- Finger knob of a small glass valve; it screws a PTFE plunger in and out without turning it.
- Datum: end face of the glass barrel, z outward, valve shut.
- Barrel: 20 mm across, with a 21 × 2 round right-hand thread from z = −14 to 0. The outlet stem joins it below z = −26.
- Plunger: 10 mm collar facing outward at z = 2, to be pushed; 6 mm pin; 7.2 mm head with its back at 12.75 and its end, tapered to 5.6 mm, at 15. It joins without tools or loose parts.
- End cap: plugs a 21 mm opening at z = 15.5, with a 0.2 mm bead 7 mm deep.
- Three turns in use, six to come off.
- 0.3 N m to shut, 80 N thrust, 20 N pull.
- Wet gloves, solvent splashes, 121 °C off the valve.
- 5,000 a year.

Thread, grip and a snap for the plunger in one piece call for injection moulding. Polypropylene suits it: it bends without cracking and stands splashes and the autoclave.

The thread overlaps the barrel's by 12 mm, which is six turns, and three are still engaged at full opening. A 2.5 mm web pushes on the collar. It stops 2 mm from the glass, so the valve's seat closes first.

Four fingers, 8 mm long and 1.2 mm thick at the root, stand on the web. Their hooks narrow to 6.2 mm and catch the 7.2 mm head by 0.5 mm a side. Were they flat, spreading them would strain the root by about 1.5 × 1.2 × 0.5 / 8² = 1.4%. Their curve puts the inner corners 1.1 mm from the neutral axis instead of 0.6 mm, which makes it about 3 × 1.1 × 0.5 / 8² = 2.6%. Polypropylene stands that in a snap. A play of 0.25 mm lets the head swivel.

Outside, 14 flutes on a 27 mm body give wet gloves a hold. They run out at the end, so the mould half draws straight off. The 29.5 mm flange carries the parting line.

The model, in OpenSCAD:

```openscad
// Knob; z = 0 at its mouth, and the barrel's end face lies at z = 16.5 with the valve shut.

$fn = 96;
EPS = 0.01;

THREAD_D = 21;
PITCH = 2;
KNOB_L = 32;
KNOB_D = 27;
KNOB_END_D = 26;
FLANGE_D = 29.5;
FLANGE_H = 4;
FLANGE_R = 1;
MOUTH_D = 23.5;
FLUTES = 14;
FLUTE_R = 2.4;
FLUTE_DEPTH = 0.8;
FLUTE_Z = 10;
DRAFT = 0.15;  // in mm over a wall's depth
// the web bears the thrust; the plunger's slim shank and nose keep the seat pressed
NUT_Z = 4.5;
WEB_Z = 18.5;
WEB_T = 2.5;
// the barb runs free as far as the fingers' hooks
HOLE_D = 8;
HOOK_D = 7.3;
HOOK_BORE = 6.2;
FINGER_T = 1.1;
FINGER_L = 8;
HOOK_L = 2;
SLOT_W = 1.2;
// the cap snaps in behind this lip
WELL_D = 21;
LIP = 0.2;
LIP_H = 6.5;
FLOOR_Z = WEB_Z + WEB_T;
FINGER_END = FLOOR_Z + FINGER_L;

// Profiles are lists of [radius, z] or [radius, z, fillet radius].
KNOB_SKIN = [
    [0, 0],
    [FLANGE_D / 2, 0, FLANGE_R],
    [FLANGE_D / 2 - DRAFT, FLANGE_H - 0.6, 1.5],
    [KNOB_D / 2, FLANGE_H, 0.7],
    [KNOB_END_D / 2, KNOB_L, 2],
    [0, KNOB_L],
];
KNOB_ROOM = [
    [0, -EPS],
    [MOUTH_D / 2, -EPS],
    [MOUTH_D / 2, 0],
    [MOUTH_D / 2 - DRAFT, NUT_Z - PITCH, 2],
    [THREAD_D / 2, NUT_Z],
    [THREAD_D / 2, WEB_Z, 0.8],
    [HOLE_D / 2, WEB_Z],
    [HOOK_D / 2, FINGER_END - HOOK_L, 2],
    [HOOK_BORE / 2, FINGER_END],
    [HOOK_BORE / 2, FINGER_END + EPS],
    [0, FINGER_END + EPS],
];
CAP_SEAT = [
    [WELL_D / 2, KNOB_L - LIP_H - 0.5],
    [WELL_D / 2 - LIP, KNOB_L - LIP_H],
    [WELL_D / 2, KNOB_L],
];
KNOB_WELL = [  // round the fingers, which snap behind the plunger's barb
    [0, FINGER_END],
    [HOOK_D / 2 + FINGER_T - DRAFT, FINGER_END],
    [HOLE_D / 2 + FINGER_T, FLOOR_Z, 0.8],
    [WELL_D / 2 - DRAFT / 2, FLOOR_Z, 0.8],
    each CAP_SEAT,
    [WELL_D / 2, KNOB_L + EPS],
    [0, KNOB_L + EPS],
];

function xy(p) = [p[0], p[1]];
function unit(v) = v / norm(v);

// The arc that rounds corner p, between its neighbours a and b.
function fillet(a, p, b, r) =
    let (
        u = unit(a - p),
        v = unit(b - p),
        half = acos(u * v) / 2,
        mid = unit(u + v),
        centre = p + mid * r / sin(half),
        turn = 180 - 2 * half,
        side = sign(cross(p - a, b - p)),
        middle = atan2(-mid[1], -mid[0]),
        steps = ceil(turn / 6)
    )
    [for (i = [0:steps])
        let (t = middle + side * turn * (i / steps - 0.5))
        centre + r * [cos(t), sin(t)]];

module filleted_polygon(corners) {
    n = len(corners);
    polygon([
        for (i = [0:n - 1])
            let (p = corners[i])
            each len(p) == 2
                ? [p]
                : fillet(xy(corners[(i + n - 1) % n]), xy(p), xy(corners[(i + 1) % n]), p[2])
    ]);
}

// The solid between a profile and the z axis.
module turned(profile) {
    rotate_extrude()
        filleted_polygon(profile);
}

lean = (KNOB_D - KNOB_END_D) / 2 / (KNOB_L - FLANGE_H);
start = [KNOB_END_D / 2 + lean * (KNOB_L - FLUTE_Z) + FLUTE_R - FLUTE_DEPTH, 0, FLUTE_Z];

module flute() {
    translate(start)
        rotate([0, -atan(lean), 0])
            rotate_extrude($fn = 48)
                intersection() {
                    hull() {
                        circle(FLUTE_R, $fn = 48);
                        translate([0, KNOB_L])
                            circle(FLUTE_R, $fn = 48);
                    }
                    translate([0, -FLUTE_R - 1])
                        square([FLUTE_R + 1, KNOB_L + 2 * FLUTE_R + 2]);
                }
}

module slot() {
    linear_extrude(height = 2 * (HOLE_D / 2 + 2 * FINGER_T), center = true)
        filleted_polygon([
            [-SLOT_W / 2, FLOOR_Z, 0.5],
            [SLOT_W / 2, FLOOR_Z, 0.5],
            [SLOT_W / 2 + DRAFT, KNOB_L],
            [-SLOT_W / 2 - DRAFT, KNOB_L],
        ]);
}

module knob() {
    difference() {
        turned(KNOB_SKIN);
        for (i = [0:FLUTES - 1])
            rotate([0, 0, i * 360 / FLUTES])
                flute();
        turned(KNOB_WELL);
        turned(KNOB_ROOM);
        for (a = [0, 90])  // crossed slots leave four fingers
            rotate([90, 0, a])
                slot();
    }
}

knob();
```
